A tube rack stands in this drip tray on the deck of a bench instrument. The tray catches spills and puts the rack in its place each time.

Datum: the rack's centre, on the deck; x right, y to the rear.
- Deck: four round pegs, 10 mm across and 4 high, at (±80, ±72.2).
- Room: x from -124 to 109, y from -122 to 190.
- Drips can fall anywhere from y = -102 to 111 over the tubes, which span x = ±91.
- Rack: 206 mm wide and 196 long, on two end frames 18 mm deep; 160 mm is free between them, and 27 mm in height under all but the pin. It must find its place when lowered roughly, within 1 mm each way.
- A pin under the rack at (-46.2, 46.2) ends 5 mm above the rack's feet. A rack turned round must visibly fail to seat.
- Hold 200 ml; carry 80 N, with the deck beneath.
- Water, buffers, acetone. 400 a year.

A tray with holes for the deck's pegs would leak. I cover each peg with a hollow cone instead, so the floor stays whole and the same four features locate the tray below and the rack above.

The cones are 15 mm across at the floor, 0.3 mm from the end frames, and taper to 5 mm at a height of 12, which leads the rack in lengthwise. Four ribs beside the frames do the same sideways: 0.3 mm of play at the floor, sloping outward above 3 mm. Under the cones the pegs have about 0.5 mm, so the total stays within 1 mm.

At (46.2, -46.2) stands a boss 10 mm high. A reversed rack lands its pin there, 5 mm too high and off its centre, so it tips: the corner by the boss stands about 7 mm up, the opposite one on the floor.

The tray is 228 x 224 mm and 8 high, and holds about 280 ml. Polypropylene resists the liquids. It is moulded with 2 mm walls, bosses included, and ribs of 1.6 mm, so that it cools evenly; the rim flares 12° and releases easily.

CAD program (build123d, mm):

```python
"""Tray. Origin: the rack's centre on the tray's floor, 2 mm above the deck; x right, y to the rear, z up."""

import math
from functools import cache
from build123d import *

FRONT = (0, -1, 0)
UP = (0, 0, 1)
DOWN = (0, 0, -1)


def grid(xs, ys, zs):
    return [(x, y, z) for x in xs for y in ys for z in zs]


def pair(middle, span):
    return middle - span / 2, middle + span / 2


def shifted(points, x=0, y=0, z=0):
    return [(a + x, b + y, c + z) for a, b, c in points]


def tan(degrees):
    return math.tan(math.radians(degrees))


def cos(degrees):
    return math.cos(math.radians(degrees))


MOULD_DRAFT = 1
TUBE_PITCH = 15.4
TRAY_W, TRAY_X, TRAY_H, TRAY_WALL, TRAY_FLARE, TRAY_CORNER = 228, -6.5, 8, 2, 12, 6
TRAY_Y = (-107, 117)  # it reaches past the drips, front and rear
RACK_W = 206
RACK_L = 196
POST_DEPTH = 18
RAIL_L = RACK_L - 2 * POST_DEPTH
LOCATOR_H = 4
SOCKET_D = 11
LOCATOR_SPOTS = grid((-80, 80), pair(0, RAIL_L - SOCKET_D - 2 * TRAY_WALL - 0.6), [-TRAY_WALL])
TRAY_KEY_X, TRAY_KEY_T, TRAY_KEY_Z, TRAY_RAMP = (RACK_W / 2 + 0.3, RACK_W / 2 + 4.4), 1.6, (3, 10), 3.5
TRAY_CONE_Z, TRAY_CONE_TIP = (LOCATOR_H + 0.4, 12), 5
PEG_AT = (-3 * TUBE_PITCH, 3 * TUBE_PITCH, 0)
PEG_BOSS = (14, 10)
PEG_BOSS_AT = (-PEG_AT[0], -PEG_AT[1], 0)


def seats(points, way):
    """Places at these points whose -z runs that way."""
    return [Location(Plane(p, z_dir=-Vector(way))) for p in points]


def outline(corners):
    """A sketch through corners (x, y) or (x, y, radius)."""
    with BuildSketch() as sketch:
        Polygon(*[c[:2] for c in corners], align=None)
        for x, y, radius in (c for c in corners if len(c) > 2 and c[2]):
            fillet(sketch.vertices().sort_by_distance((x, y, 0))[0], radius)
    return sketch.sketch


def frame(xs, ys, radius=0):
    """The corners of a rectangle."""
    return [(xs[0], ys[0], radius), (xs[1], ys[0], radius), (xs[1], ys[1], radius), (xs[0], ys[1], radius)]


def prism(plane, corners, amount, **more):
    extrude(plane * outline(corners), amount, **more)


def turned(profile, at=Location(), **more):
    """A body of revolution about z through (radius, z) corners."""
    revolve(at * (Plane.XZ * outline(profile)), Axis(at.position, Plane(at).z_dir), **more)


def pegs(points, way, d, length, draft=0, mode=Mode.ADD):
    """Round bosses from these points on; draft narrows them as they go."""
    with Locations(*seats(points, way)):
        if draft:
            Cone(d / 2 - length * tan(draft), d / 2, length, align=(Align.CENTER, Align.CENTER, Align.MAX), mode=mode)
        else:
            Cylinder(d / 2, length, align=(Align.CENTER, Align.CENTER, Align.MAX), mode=mode)


def across(y):
    """The plane at that y, with x and z as its axes; it looks toward -y."""
    return Plane.XZ.offset(-y)


@cache
def tray_body(wall=0):
    inset = wall / cos(TRAY_FLARE)
    with BuildPart() as part:
        prism(Plane.XY.offset(TRAY_H - TRAY_WALL), frame(pair(TRAY_X, TRAY_W - 2 * inset), (TRAY_Y[0] + inset, TRAY_Y[1] - inset), TRAY_CORNER - inset), TRAY_H - wall, dir=DOWN, taper=TRAY_FLARE)
        fillet(part.edges().group_by(Axis.Z)[0], 0.5 if wall else 1.5)
    return part.part


@cache
def tray_bosses(wall=0):
    """The cones over the deck's pegs and the boss for the rack's pin, or with a wall the room under them."""
    foot, (knee, top), r = -TRAY_WALL - 1 if wall else -1, TRAY_CONE_Z, SOCKET_D / 2 + TRAY_WALL - wall
    with BuildPart() as part:
        for x, y, _ in LOCATOR_SPOTS:
            turned([(0, foot), (r - foot * tan(2), foot), (r - knee * tan(2), knee - 0.3 * wall), (TRAY_CONE_TIP / 2 - 0.55 * wall, top - wall), (0, top - wall)], Pos(x, y, 0))
        pegs(shifted([PEG_BOSS_AT], z=foot), UP, PEG_BOSS[0] - 2 * wall, PEG_BOSS[1] - wall - foot, 2)
    return part.part


(near, far), (knee, top), rim = TRAY_KEY_X, TRAY_KEY_Z, TRAY_H - TRAY_WALL
with BuildPart() as keys:
    for side in (1, -1):
        for y in pair(0, RACK_L - POST_DEPTH):
            prism(Plane.XY, frame(sorted((side * near, side * far)), pair(y, TRAY_KEY_T)), top, taper=MOULD_DRAFT)
        prism(across(RACK_L / 2), [(side * near, knee), (side * (near + TRAY_RAMP), top), (side * near, top)], RACK_L, dir=FRONT, mode=Mode.SUBTRACT)
    add(tray_body() + Pos(0, 0, rim) * Box(2 * TRAY_W, RACK_L, top, align=(Align.CENTER, Align.CENTER, Align.MIN), mode=Mode.PRIVATE), mode=Mode.INTERSECT)
with BuildPart() as part:
    add(tray_body())
    add(tray_body(TRAY_WALL), mode=Mode.SUBTRACT)
    add(tray_bosses())
    add(tray_bosses(TRAY_WALL), mode=Mode.SUBTRACT)
    add(keys.part)

result = part.part
```
